The robot's arm swings on a 16 mm steel shaft that crosses the whole hull. This part holds the shaft's two bushes and keeps water out of the hull where the shaft passes.

- Hull: welded aluminium, 5 mm side walls, 240 mm over their outer faces.
- Bushes: flanged bronze, one at each outer face. Body 20 mm in diameter and 17.8 mm long, pressed in; flange 30 mm, which needs a flat face behind it.
- Load: the lift actuator works beside the left wall and puts about 3 kN on the left bush.
- Room: inside the hull, a bearing housing comes within 32 mm of the shaft's axis.

Both bushes must be in line in the finished hull, or the shaft binds. Quantity: 25 a year.

Two separate bosses would each follow their own wall as the hull is welded. A single tube through both walls ties the seats together and closes the hull round the shaft. It is sawn to 240 mm, flush with the outer faces, from thick-walled 6061-T6 tube that can be welded in.

The outside is 32 mm, so that the end face backs the whole 30 mm flange. The 7 mm wall leaves an 18 mm bore, which clears the shaft by 1 mm all round. Only the ends are opened to 20 mm, each 20 mm deep for a body of 17.8 mm, with a small lead-in for pressing. There 6 mm of wall remains.

Welding still distorts the tube, so the seats are drilled and reamed in line afterwards. The bush presses on its seat with 3,000 / (20 × 17.8) = 8.4 MPa, which is low even for aluminium softened by the weld.

The part in CadQuery (millimetres):

```python
"""Shoulder tube."""

import cadquery as cq

LEAD_IN = 0.5
HULL_W = 240
WALL_Y = HULL_W / 2
BUSH_D = 20
SHOULDER_TUBE, BUSH_SEAT = (32, 7), 20  # diameter and wall; depth


def bush_seats():
    """A seat for a pivot bush at each end of a piece as long as the hull is wide."""
    seat = (
        cq.Workplane("XY")
        .moveTo(0, WALL_Y)
        .lineTo(BUSH_D / 2 + LEAD_IN, WALL_Y)
        .lineTo(BUSH_D / 2, WALL_Y - LEAD_IN)
        .lineTo(BUSH_D / 2, WALL_Y - BUSH_SEAT)
        .lineTo(0, WALL_Y - BUSH_SEAT - 0.3 * BUSH_D)  # the drill's point
        .close()
        .revolve(360, (0, 0, 0), (0, 1, 0))
    )
    return seat.mirror("XZ", union=True)


outside, wall = SHOULDER_TUBE
result = (
    cq.Workplane("XZ")
    .circle(outside / 2)
    .circle(outside / 2 - wall)
    .extrude(WALL_Y, both=True)
    .cut(bush_seats())
)
```
